- Cools two LED boards on one face of a six-sided tower; six stand in a ring.
- Datum: tower axis and the foot plate on which each stands. The mounting face is 73 from the axis; the tower's skin ends 596 above the foot.
- Boards: 250 × 36, 17 W each, middles 142 and 443 above the foot, on 0.5 mm pads. Each board has four M3 screws on its centre line, at ±62.5 and ±101 from its middle, reaching 3.9 mm in.
- M3 screws come through the 2 mm skin at ±134 from each board's middle.
- Leads plug in at ±117 from each middle and must run up inside.
- Air: about 7 m³/h for each, from a window 48 wide and 17 deep, centred 60 from the axis.
- On one of the six, a thermostat goes on the back, 542 above the foot: two M3, 24 apart lengthways. All six are drilled alike.
- 2,160 a year.

Fan air takes the easiest way, so open fins in a hollow tower would be bypassed. I close the ducts: a hollow 6063 extrusion stands on the foot's window, and all its air has to pass along the metal. More than a kilometre of profile a year pays for the die.

The section is 52 × 25 mm. Its back lies 48 mm from the axis, where a sixth of the ring is 55 mm wide, so the six just fit. A 4 mm base spreads the heat and holds the screws' 3.9 mm.

Six ducts are 5 mm wide. The middle one is 10 mm wide and also takes the leads, through 9 mm holes behind the plugs. Its back wall is 3 mm instead of 1.5 mm, for the thermostat's threads.

The free area of 765 mm² gives 2.5 m/s, and 34 W warm the air by about 14 K. Sawn to 585 mm, the sink ends 11 mm below the skin's top.

The model, in build123d:

```python
"""Heat sink. One a face, standing on the foot. Its closed ducts take all the air; the middle one also takes the strips' leads.

The origin is the middle of the mounting face, 73 from the tower's axis and 292.5 above the foot; y runs up the tower, z outward."""

from build123d import *

THIN = 2
FOOT_Z = 588
CORE_A = 75
THERMOSTAT_Z = 1130
THERMOSTAT_PITCH = 24
STRIP_Z = (730, 1031)
STRIP_SCREWS = (62.5, 101)
STRIP_WIRE = 117
SINK_SCREW = 134
SINK_W = 52
SINK_DEPTH = 25
SINK_BASE = 4
SINK_WALL = 1.5
SINK_DUCT = 5
SINK_DUCTS = (9, 15.5, 22)
SINK_Z = sum(STRIP_Z) / 2
SINK_L = 2 * (SINK_Z - FOOT_Z)
CUT = Mode.SUBTRACT
X, Y, Z = Vector(1, 0, 0), Vector(0, 1, 0), Vector(0, 0, 1)
SIDES = (1, -1)  # the two ways from a middle, across or lengthways


def at(origin, z=Z, x=None):
    return Plane(origin, x_dir=x, z_dir=z).location


def on(places, *steps):
    return [place * step for place in places for step in steps]


FLIP = Rot(180, 0, 0)
FACES = [Rot(0, 0, 60 * k) for k in range(6)]
STRIPS = [face * at((CORE_A - THIN, 0, z), X, Y) for z in STRIP_Z for face in FACES]
SINKS = on(FACES, at((CORE_A - THIN, 0, SINK_Z), X, Y))
STRIP_BOLTS, SINK_BOLTS = [Pos(0, s * y) for s in SIDES for y in STRIP_SCREWS], [Pos(0, s * SINK_SCREW) for s in SIDES]
THERMOSTAT_SEAT = Pos(0, THERMOSTAT_Z - SINK_Z, -SINK_DEPTH) * FLIP  # on the back of a heat sink, at its hot end
THERMOSTAT_HOLES = [Pos(0, s * THERMOSTAT_PITCH / 2) for s in SIDES]


def span(x0, x1, y0, y1, radius=0, mode=Mode.ADD):
    """A rectangle by its edges."""
    with Locations(((x0 + x1) / 2, (y0 + y1) / 2)):
        RectangleRounded(x1 - x0, y1 - y0, radius, mode=mode) if radius else Rectangle(x1 - x0, y1 - y0, mode=mode)


def holes(places, d, reach=12):
    with Locations(*places):
        Cylinder(d / 2, 2 * reach, mode=CUT)


SINK_THREADS = on(on([SINKS[0].inverse()], *STRIPS[::6]), *STRIP_BOLTS, *SINK_BOLTS)
SINK_PLUGS = on(on([SINKS[0].inverse()], *STRIPS[::6]), *[Pos(0, s * STRIP_WIRE) for s in SIDES])

with BuildPart() as sink:
    with BuildSketch(Plane.XZ):
        span(-SINK_W / 2, SINK_W / 2, -SINK_DEPTH, 0, 1)
        span(-SINK_DUCT, SINK_DUCT, 2 * SINK_WALL - SINK_DEPTH, -SINK_BASE, 0.5, CUT)
        for x in (s * duct for s in SIDES for duct in SINK_DUCTS):
            span(x - SINK_DUCT / 2, x + SINK_DUCT / 2, SINK_WALL - SINK_DEPTH, -SINK_BASE, 0.5, CUT)
    extrude(amount=SINK_L / 2, both=True)
    holes(SINK_THREADS + on([THERMOSTAT_SEAT], *THERMOSTAT_HOLES), 3, 5)
    holes(SINK_PLUGS, 9, 5)

result = sink.part
```
